- Keeps dust out between a robot base's rear opening and its removable connector panel.
- Datum: the base's centre line and floor; y across, z up.
- Opening in the base: y ±52, z 13 to 171, corners of 8 mm.
- Panel: y ±64, z 4.5 to 183.5, corners of 6 mm.
- Ten M4 screws: y ±58 at z 11, 66, 122 and 177, and y ±19 at z 177.
- Each screw has a steel shim, 8 mm across and 1 mm thick, that takes the clamping force and fixes the gap.
- The base's face is milled, the panel is painted sheet.
- Dry hall, 5 to 40 °C, no washing down. The panel is removed now and then for service.
- One per robot, 1,200 a year.

The shims hold the gap at 1 mm whatever the screw torque, so the thickness follows from the squeeze. Foam of 1.5 mm is pressed by a third. That closes small unevenness in paint and casting without bowing the panel between screws.

Dust is the only thing to keep out, so soft foam is enough. A solid rubber strip would need far more force for the same squeeze.

The shape is a one-piece frame with no joints to leak. Its outside matches the panel and its inside the opening, so the sides are 12 mm wide. Ten holes of 8 mm fit round the shims. At least 2 mm of foam remains on each side of every hole, so the seal is not broken at the screws.

It is cut in one stroke with a steel-rule die, which is cheap enough for 1,200 a year.

The model, in OpenSCAD:

```openscad
// Panel gasket, drawn flat: x is the brief's y, y is the brief's z, and the thickness runs along z.

$fn = 96;

EPS = 0.1;

PANEL_WINDOW = [-52, 52, 13, 171, 8];  // u0, u1, v0, v1, corner radius
PANEL_SCREWS = [
    for (y = [-58, 58], z = [11, 66, 122, 177]) [y, z],
    [-19, 177],
    [19, 177]
];
PANEL_OUTLINE = [-64, 64, 4.5, 183.5, 6];
SHIM_D = 8;
THICK = 1.5;

module oblong(u0, u1, v0, v1, radius) {
    offset(r = radius)
        offset(delta = -radius)
            translate([u0, v0])
                square([u1 - u0, v1 - v0]);
}

module prism(start, end, outline) {
    translate([0, 0, start])
        linear_extrude(height = end - start)
            oblong(outline[0], outline[1], outline[2], outline[3], outline[4]);
}

difference() {
    prism(0, THICK, PANEL_OUTLINE);

    for (at = PANEL_SCREWS)
        translate([at[0], at[1], -EPS])
            cylinder(d = SHIM_D, h = THICK + 2 * EPS);

    prism(-EPS, THICK + EPS, PANEL_WINDOW);
}
```
